- Output shaft of a gearbox that swings a welding torch by up to 18° each way, about 50 cycles a minute.
- Positions in mm along the shaft from the gearbox's rear face.
- Bearings: two 6000, bore 10, at 0 to 8 and 41 to 49.
- Worm wheel between them: bore 12, hub from 9.5 to 30.5, keyway 4 mm wide.
- Rear end: an M5 screw with a 13 mm washer must clamp the inner ring.
- Front bearing: held by a 10 mm circlip.
- Torch holder: slit hub, bore 10, clamped from 54.5 to 74.5.
- Load: 5 N m of torque; 3 kg of torch and hose at 115.
- Grease inside, spatter dust outside.
- One for each machine, 300 a year.

The bearings and both hubs set the diameters, so what remains is to see that the weakest section holds. That is the circlip groove, 9.6 mm across. The torch bends it with 29.4 N × 65.5 mm = 1.9 N m, or 22 MPa, and 5 N m twist it with 29 MPa. C45 has ample margin, even with the notch.

The middle is 11.98 mm across and 33 mm long. Its two shoulders space the inner rings, and the worm wheel slides over it. The key seat is 2.5 mm deep, for a 10 mm key under the wheel's hub.

The front seat is 0.005 mm over size for a light press, while the torch's end stays at 10 mm so that the hub slides on. At the rear the shaft begins 0.3 mm inside the bearing, so the washer clamps the ring and not the shaft.

It is turned from bright bar, and all seats are ground in one holding, which keeps them on one axis. Then it is blackened.

The part in CadQuery (millimetres):

```python
"""Swing shaft."""

from math import radians, tan
import cadquery as cq

PITCH = {3: 0.5, 4: 0.7, 5: 0.8, 6: 1, 8: 1.25}
KEY_DEPTH = {3: (1.8, 1.4), 4: (2.5, 1.8)}  # DIN 6885: in the shaft, in the hub
KEY_L = 10
LEAD_IN = 0.5
JOURNAL_PRESS = 0.005
DRILL_POINT = 140


def stepped(steps, start=0, lead=LEAD_IN):
    """Outline (radius, z) of a shaft from steps (diameter, end), with a lead-in at both ends."""
    points, z = [], start
    for d, end in steps:
        points += [(d / 2, z), (d / 2, end)]
        z = end
    first, last = points[0][0], points[-1][0]
    return [(first - lead, start), (first, start + lead), *points[1:-1], (last, z - lead), (last - lead, z)]


BEARING_BORE = 10
BEARING_W = 8
CLIP_GROOVE = (9.6, 1.1)  # DIN 471, 10 mm
SHOULDER_D = 12
GEAR_W = 49
HUB_X = 54.5
HUB_W = 20
SHAFT_PROFILE = stepped([(BEARING_BORE, BEARING_W), (SHOULDER_D - 0.02, GEAR_W - BEARING_W), (BEARING_BORE + JOURNAL_PRESS, GEAR_W),
                         (CLIP_GROOVE[0], GEAR_W + CLIP_GROOVE[1]), (BEARING_BORE, HUB_X + HUB_W)], 0.3)
SHAFT_KEY_AT = 17


def turned(profile):
    """Revolves an outline (radius, z) about z."""
    return (
        cq.Workplane("XZ")
        .polyline([(0, profile[0][1]), *profile, (0, profile[-1][1])])
        .close()
        .revolve(360, (0, 0, 0), (0, 1, 0))
    )


def tapped(m, depth, z):
    """Tapped hole up from z, with the run-out under the thread and the drill's point."""
    r, core = m / 2, (m - PITCH[m]) / 2
    end = depth + 2.5 * PITCH[m]
    tip = end + core / tan(radians(DRILL_POINT / 2))
    return turned([(r, 0), (r, depth), (core, depth), (core, end), (0, tip)][:4] + [(0.0, tip)]) .translate((0, 0, z)) if False else (
        cq.Workplane("XZ", origin=(0, 0, z))
        .polyline([(0, 0), (r, 0), (r, depth), (core, depth), (core, end), (0, tip)])
        .close()
        .revolve(360, (0, 0, 0), (0, 1, 0))
    )


def key_seat(d, width, z):
    """Seat of a round-ended key on the +x side of a shaft along z."""
    return (
        cq.Workplane("YZ", origin=(d / 2 - KEY_DEPTH[width][0], 0, z))
        .slot2D(KEY_L, width, 90)
        .extrude(width)
    )


shaft = (
    turned(SHAFT_PROFILE)
    .cut(key_seat(SHOULDER_D, 4, SHAFT_KEY_AT))
    .cut(tapped(5, 8, SHAFT_PROFILE[0][1]))
)

result = shaft
```
